Three equal cranks move a shaker's table in a 30 mm circle. This part joins their pins and carries the table's posts. Origin: centroid of the pins, at the underside of their bearings; y rearward, z up.

- Bearings 6001 (12 × 28 × 8) at (0, -140) and (±150, 70), held up and down. Their inner rings are screwed to the pins from above, with 15 mm washers.
- Four hexagonal posts, 15.9 across flats, stand on it at (±90, ±125), with M5 threads in their lower ends.
- A fixed motor, 92 across, rises through its plane to z 11.8, centred at (0, 38) from the orbit's centre and adjustable 12 mm in y.
- Counterweights turn below z -5; a deck lies at z 14.8.
- Loads: up to 150 N along a post; 222 N sideways in all.
- The cranks stand in a steel plate; rooms from 5 to 50 °C.
- 1,000 a year.

The motor stands in the way of a full plate, so the carrier is a ring, 20 mm wide, through the pins and posts. Its rear inner edge stays 16 mm from the motor in the middle position, and 4 mm with the motor slid fully back.

It is steel like the plate below. Aluminium would grow about 0.10 mm more over 300 mm for 30 K and make the cranks bind. I plasma-cut S235 plate, 12.7 mm thick, and bore the three seats in one set-up, so their spacing is true.

Each bearing is pressed in from below against a lip 1.3 mm thick and held by a circlip. A 24 mm hole above lets the washer and screw in. Round the seats the ring widens to 42 mm. There a post's 150 N at 91 mm gives about 40 N/mm², far below yield. The post holes are countersunk underneath, so no head meets the counterweights.

CAD program (OpenSCAD, mm):

```openscad
// Carrier. Here z = 0 is its underside, 3.4 below the brief's origin.

$fn = 96;

POST_X = 90;
POST_Y = 125;
POSTS = [for (x = [-POST_X, POST_X], y = [-POST_Y, POST_Y]) [x, y]];
DRIVE_AT = [0, -140];
IDLERS = [[-150, 70], [150, 70]];
AXES = concat([DRIVE_AT], IDLERS);
PIN_BEARING = [12, 28, 8];  // bore, outside diameter, width
CLIP_GROOVE = 29.4;
BORE_SLOT = 1.3;
LEAD_IN = 0.4;
SEAT_GRIP = 0.02;
CARRIER_T = 12.7;
CARRIER_W = 20;
CARRIER_EYE = 42;
CARRIER_LIP = 3.4;
CARRIER_HOLE = 24;
CLEAR = 5.5;  // M5
SINK = 11.2;  // M5
eps = 0.01;

seat = (PIN_BEARING[1] - SEAT_GRIP) / 2;
groove = CLIP_GROOVE / 2;
floor_z = CARRIER_LIP + PIN_BEARING[2];

// A ring through the crank pins and the posts, with the motor inside it.
module carrier_outline() {
    corners = [POSTS[0], DRIVE_AT, POSTS[2], IDLERS[1], POSTS[3], POSTS[1], IDLERS[0]];
    difference() {
        offset(r = CARRIER_W / 2) polygon(corners);
        offset(delta = -CARRIER_W / 2) polygon(corners);
    }
    for (at = AXES)
        translate(at) circle(d = CARRIER_EYE);
}

// Bearing seat with its lead-in, clip groove and through hole.
module bearing_bore() {
    rotate_extrude()
        polygon([
            [0, -eps],
            [seat + LEAD_IN + eps, -eps],
            [seat, LEAD_IN],
            [seat, CARRIER_LIP - BORE_SLOT],
            [groove, CARRIER_LIP - BORE_SLOT],
            [groove, CARRIER_LIP],
            [seat, CARRIER_LIP],
            [seat, floor_z],
            [CARRIER_HOLE / 2, floor_z],
            [CARRIER_HOLE / 2, CARRIER_T + eps],
            [0, CARRIER_T + eps]
        ]);
}

// Screw hole with a 90 degree countersink in the underside.
module post_hole() {
    rotate_extrude()
        polygon([
            [0, -eps],
            [SINK / 2 + eps, -eps],
            [CLEAR / 2, (SINK - CLEAR) / 2],
            [CLEAR / 2, CARRIER_T + eps],
            [0, CARRIER_T + eps]
        ]);
}

module carrier() {
    difference() {
        linear_extrude(CARRIER_T) carrier_outline();
        for (at = AXES)
            translate(at) bearing_bore();
        for (at = POSTS)
            translate(at) post_hole();
    }
}

carrier();
```
